We need 8,000 housings a year for a servo motor without a fan. The housing holds the stator, takes away about 100 W and joins the two end shields, 122.5 mm apart. Measured from its front face, the steel stator stack is 100 mm across and lies from 32.5 to 92.5 mm; it goes in from the rear and must stay tight up to 105 °C against 15 N m. A 3 mm pin at the bottom, 90.5 mm back, guides a notch in the stack whose floor is 48.5 mm from the axis.

The front shield enters with a 98.92 mm register and the rear one with 100.92 mm, each 7 mm long with an O-ring. Each has a 3 mm dowel 53.8 mm below the axis, standing 4 mm in. Four M5 screws run the full length, 48.2 mm to either side and 28 mm up and down. Stay within 116 mm square, and leave the corners open for a key on M8 screws on a 130 mm circle. Resin is poured round the winding afterwards.

The section is the same from end to end, so it is extruded in 6063-T6, which conducts heat well and needs no draft. It is sawn 1 mm too long. One chucking bores it and faces the rear end; the front end is then faced square to the bore, to 122.5 mm, as the shields seat on both ends.

The bore steps up from 99 mm at the front to 99.84 mm under the stack and 101 mm at the rear. The stack passes the rear register and stops on the front step. The 0.16 mm of interference opens when the housing is warmed to 180 °C, which adds 0.37 mm. Even if the aluminium took all the stretch, 0.16 / 100 × 70,000 MPa is 112 MPa.

Crowned sides, 114 mm across, give room for eight voids, with walls of about 3 mm round the stack; four of them pass the screws. The middle 40 mm of each side stays solid. The corners are hollowed to a 9.5 mm radius for the key. A 3 mm wide groove behind the stack, 102.6 mm across, fills with resin and locks the winding rearward.

The part in CadQuery (millimetres):

```python
"""Housing. Its front face is z = 0, z points rearward and y up.

STACK_END and the names in _Y count from the motor's flange face, which lies HOUSING_Y in front of the housing.
"""

import math
import cadquery as cq

FLANGE = 116
MOUNT_PCD = 130
LEAD = 0.5  # lead-in chamfers
HOUSING_Y = 12.5
SHIELD_Y = 135
HOUSING_L = SHIELD_Y - HOUSING_Y
CROWN, CROWN_R, HOLLOW_R, EDGE_R = 57, 175, 9.5, 1.5
FRONT_REGISTER, STATOR_D, REAR_REGISTER = 99, 100, 101
SHRINK_FIT = 0.16  # the stack goes in with the housing at 180 C, and at its loosest stays tight until both are at 125 C
HOUSING_WALL, VOID_FROM = 3, 20
DOWEL_AT = (0, -53.8)
DOWEL_D = 3
DOWEL_HOLE = 3.1
DOWEL_DEPTH = 5.5
STACK_Y, SHEET, SHEETS = 45, 0.5, 120
STACK_L = SHEET * SHEETS
STACK_END = STACK_Y + STACK_L
NOTCH_FLOOR = 48.5
LOCK_Y = STACK_END - 2
RESIN_KEY_D, RESIN_KEY_Y, RESIN_KEY_W = 102.6, STACK_END + 6, 3  # the resin fills a groove of the housing, which locks the stack rearward


def polar(r, angle):
    return r * math.cos(math.radians(angle)), r * math.sin(math.radians(angle))


def lean(height, angle):
    return height * math.tan(math.radians(angle))


def four(x, y):
    return [(x, y), (-x, y), (-x, -y), (x, -y)]


MOUNT_HOLES = [polar(MOUNT_PCD / 2, 45 + 90 * k) for k in range(4)]
HOLLOW_WALL = MOUNT_HOLES[0][0] - HOLLOW_R


def turned(points):
    """A solid of revolution about the z axis, from the (r, z) corners of half its section."""
    return cq.Workplane("XZ").polyline(points).close().revolve(360, (0, 0, 0), (0, 1, 0))


def drilled(d, depth):
    """A blind hole down from z = 0, with a 140 degree point."""
    return turned([(0, 0), (d / 2, 0), (d / 2, -depth), (0, -depth - lean(d / 2, 20))])


def body():
    """Four crowned faces, and corners hollowed so that a key reaches the mounting screws."""
    offset = CROWN_R - CROWN
    corner = (math.sqrt(2 * CROWN_R**2 - offset**2) - offset) / 2  # where two crowns meet
    crowned = (
        cq.Workplane("XY")
        .moveTo(corner, corner)
        .threePointArc((0, CROWN), (-corner, corner))
        .threePointArc((-CROWN, 0), (-corner, -corner))
        .threePointArc((0, -CROWN), (corner, -corner))
        .threePointArc((CROWN, 0), (corner, corner))
        .close()
        .extrude(HOUSING_L)
    )
    hollows = (
        cq.Workplane("XY")
        .pushPoints(four(HOLLOW_WALL + FLANGE / 4, HOLLOW_WALL + FLANGE / 4))
        .rect(FLANGE / 2, FLANGE / 2)
        .extrude(HOUSING_L)
        .edges("|Z")
        .fillet(HOLLOW_R)
    )
    return (
        crowned.cut(hollows)
        .edges("|Z")
        .filter(lambda e: max(abs(e.Center().x), abs(e.Center().y)) > HOLLOW_WALL + HOLLOW_R + 1)
        .fillet(EDGE_R)
    )


STATOR_SEAT = STATOR_D - SHRINK_FIT
HOUSING_CUT = [(REAR_REGISTER / 2 + LEAD, HOUSING_L), (REAR_REGISTER / 2, HOUSING_L - 1.5), (REAR_REGISTER / 2, STACK_END + 3 - HOUSING_Y), (STATOR_SEAT / 2, STACK_END + 1 - HOUSING_Y),
               (STATOR_SEAT / 2, STACK_Y - HOUSING_Y), (FRONT_REGISTER / 2, STACK_Y - HOUSING_Y), (FRONT_REGISTER / 2, 1.5), (FRONT_REGISTER / 2 + LEAD, 0)]


def void_pair():
    """Two of the eight like voids, four of which pass the tie screws"""

    def inner(x):
        return x, math.sqrt((STATOR_D / 2 + HOUSING_WALL) ** 2 - x**2)

    def outer(x):
        return x, CROWN - CROWN_R + math.sqrt((CROWN_R - HOUSING_WALL) ** 2 - x**2)

    x0, x1 = VOID_FROM, HOLLOW_WALL - HOUSING_WALL
    middle = (x0 + x1) / 2
    void = (
        cq.Workplane("XY")
        .moveTo(*inner(x0))
        .threePointArc(inner(middle), inner(x1))
        .lineTo(*outer(x1))
        .threePointArc(outer(middle), outer(x0))
        .close()
        .extrude(HOUSING_L)
        .edges("|Z")
        .fillet(1.4)
    )
    return void, void.mirror("YZ")


housing = body()
for void in void_pair():
    for k in range(4):
        housing = housing.cut(void.rotate((0, 0, 0), (0, 0, 1), 90 * k))

housing = housing.cut(turned([(0, HOUSING_L), *HOUSING_CUT, (0, 0)]))
housing = housing.cut(
    cq.Workplane("XY", origin=(0, 0, RESIN_KEY_Y - HOUSING_Y)).circle(RESIN_KEY_D / 2).extrude(RESIN_KEY_W)
)

dowel_hole = drilled(DOWEL_HOLE, DOWEL_DEPTH)
housing = housing.cut(dowel_hole.translate((*DOWEL_AT, HOUSING_L)))
housing = housing.cut(dowel_hole.rotate((0, 0, 0), (1, 0, 0), 180).translate((*DOWEL_AT, 0)))

housing = housing.cut(
    cq.Workplane("XZ", origin=(0, -CROWN, LOCK_Y - HOUSING_Y)).circle(DOWEL_D / 2).extrude(-(CROWN - NOTCH_FLOOR))
)

result = housing
```
